- Side rail of a bolted equipment cabinet beside a vehicle seat. Two lie on the deck and two at waist level; one part should serve both.
- Datum: the outer end. The rail fills the 300 between an outer corner and an inner leg, both 30 mm square. Both take M8 screws along its axis.
- Waist level: a 30 mm cross rail, threaded M8 in its end, meets the inner face at 235. A post stands on top at 235, held by a long M8 screw from above. A cover is screwed on with M6 at 280.
- Deck level: M8 screws come up from below at 50 and 290.
- Panel bars 8 thick stand in the faces above and below the openings.
- Load: 200 N down through the post, from someone leaning on the cabinet.
- 4 per year. No welding.

One part for two levels means that every face must accept fixings at different places. A 30 mm slotted profile does that: slot nuts can sit at 50 and 290 below, or at 235 and 280 on top, with no extra drilling. The same slots take the panel bars.

It is sawn to 300 and tapped M8 at both ends, 22 deep, for the screws at corner and leg. The only cross hole is 7 mm, level, at 235. The cross rail hangs on a button screw whose head slides in this rail's slot, and the key reaches it through that hole. At deck level the hole stays unused, which is cheaper than keeping two kinds of rail.

Under the post the bending is 200 × 235 × 65 / 300 = 10 N m, little for this section.

The model, in build123d:

```python
"""Stack base rail, stood on its outer end: z runs along it from there, and x is level once it lies in the cabinet."""

from build123d import *

X = Vector(1, 0, 0)
Y = Vector(0, 1, 0)
BOTH = (-1, 1)
DECK_Z = 570
BEAM, BOX = 40, 30  # slot 8 profiles
WHEEL_X = 375
FORK_BOLT_X = 155
INNER_X, OUTER_X = WHEEL_X - FORK_BOLT_X, WHEEL_X + FORK_BOLT_X
CROSS_X = (-OUTER_X, -INNER_X, INNER_X, OUTER_X)
INNER_L = 1520
OUTER_L = 1040
NOSE_BEAM_Y = 130
NOSE_BEAM_L = 220
TREAD_X, TREAD_Y = 50, (-375, 830)  # bears the deck where the riders step in
SPACER_BORE = 8.5
LEVELS = [DECK_Z + BOX / 2 + rise for rise in (0, 120, 220, 320)]
LOW_H, HIGH_H = LEVELS[1] - LEVELS[0] - BOX, LEVELS[2] - LEVELS[1] - BOX
PLINTH_Y, TAIL_X, POSTS_X = 200, -870, (-815, -385, -50)
STACK_X, STACK_Y, STACK_LEG_Y = (-410, -55), (-625, -375), -295
STACK_L, STACK_W, BASE_W = STACK_X[1] - STACK_X[0] - BOX, STACK_Y[1] - STACK_Y[0] - BOX, STACK_LEG_Y - STACK_Y[0] - BOX
SEAT_RAIL_X = (75, 555)
SLOTS = {BOX: (2.2, 8.25, 5.2, 9), BEAM: (4.3, 10, 8.4, 11)}  # slot 8: lip, half width of the room, its straight depth, whole depth
CORE_D = 6.8
END_THREAD = 22
KEY_HOLE = 7
HEAD_HOLE = 14
CLEAR = {3: 3.4, 4: 4.5, 5: 5.5, 6: 6.6, 8: 9}
UPRIGHT_BOLT, LEVEL_BOLT = [[(way, CLEAR[8]), (way + " lip", HEAD_HOLE)] for way in "yx"]
PROFILES = {
    "Long cross member": (BEAM, INNER_L, "plain", [(INNER_L / 2 + s * PLINTH_Y, *cut) for s in BOTH for cut in UPRIGHT_BOLT]),
    "Short cross member": (BEAM, OUTER_L, "plain", [(OUTER_L / 2 + s * y, *cut) for s in BOTH for y, bolt in ((PLINTH_Y, UPRIGHT_BOLT), (NOSE_BEAM_Y, LEVEL_BOLT)) for cut in bolt]),
    "Spine": (BEAM, 2 * OUTER_X + BEAM, "plain", [(OUTER_X + BEAM / 2 + x, *cut) for x in (*CROSS_X, TREAD_X) for cut in UPRIGHT_BOLT]),
    "Tread member": (BEAM, TREAD_Y[1] - TREAD_Y[0], "plain", []),
    "Nose beam": (BEAM, NOSE_BEAM_L, "tapped", []),
    "Plinth top rail": (BOX, POSTS_X[2] - TAIL_X, "tapped", [(x - TAIL_X - BOX / 2, way, KEY_HOLE) for way, xs in (("y", POSTS_X), ("x", POSTS_X[::2])) for x in xs]),
    "Plinth bottom rail": (BOX, POSTS_X[2] - POSTS_X[0], "tapped", [(x - POSTS_X[0] - BOX / 2, way, KEY_HOLE) for way, xs in (("y", POSTS_X[1:]), ("x", POSTS_X[2:])) for x in xs]),
    "Plinth cross rail": (BOX, 2 * PLINTH_Y - BOX, "tapped", []),
    "Plinth post": (BOX, LOW_H, "tapped", []),
    "Seat rail": (BOX, SEAT_RAIL_X[1] - SEAT_RAIL_X[0], "plain", []),
    "Stack long rail": (BOX, STACK_L, "tapped", []),
    "Stack short rail": (BOX, STACK_W, "tapped", []),
    "Stack base rail": (BOX, BASE_W, "tapped", [(STACK_W + BOX / 2, "x", KEY_HOLE)]),
    "Stack post": (BOX, LOW_H + BOX + HIGH_H, "tapped", [(LOW_H + BOX / 2, way, KEY_HOLE) for way in "xy"]),
    "Stack short post": (BOX, HIGH_H, "bored", []),
    "Stack leg": (BOX, LOW_H + 2 * BOX, "plain", [(z - DECK_Z, "y", KEY_HOLE) for z in LEVELS[:2]]),
}
CUT = Mode.SUBTRACT


def frame(at, z, x=None):
    """A place with its z along the given way."""
    return Location(Plane(origin=at, z_dir=z, x_dir=x if x is not None else (Y if abs(Vector(z).X) > 0.99 else X)))


def rod(d, z0, z1, at=((0, 0),), mode=Mode.ADD):
    with Locations(*at), Locations((0, 0, (z0 + z1) / 2)):
        Cylinder(d / 2, abs(z1 - z0), mode=mode)


def hole(d, z0, z1, at=((0, 0),)):
    rod(d, z0, z1, at, CUT)


def profile_section(size):
    lip, room, straight, deep = SLOTS[size]
    half = size / 2
    flank = [(half + 1, 4.1), (half - lip, 4.1), (half - lip, room), (half - straight, room), (half - deep, room - deep + straight)]
    with BuildSketch() as section:
        RectangleRounded(size, size, 2)
        with PolarLocations(0, 4):
            Polygon(*flank, *[(x, -y) for x, y in flank[::-1]], align=None, mode=CUT)
        Circle(CORE_D / 2, mode=CUT)
        if size == BEAM:
            with GridLocations(30, 30, 2, 2):
                Rectangle(6, 6, mode=CUT)
    return section.sketch


name = "Stack base rail"

size, length, ends, cross_holes = PROFILES[name]
with BuildPart() as member:
    extrude(profile_section(size), length)
    if ends == "tapped":
        hole(8, 0, END_THREAD)
        hole(8, length - END_THREAD, length)
    if ends == "bored":
        hole(SPACER_BORE, 0, length)
    for z, way, d in cross_holes:
        hole(d, -size, 5 - size / 2 if "lip" in way else size, [frame((0, 0, z), X if "x" in way else Y)])

result = member.part
```
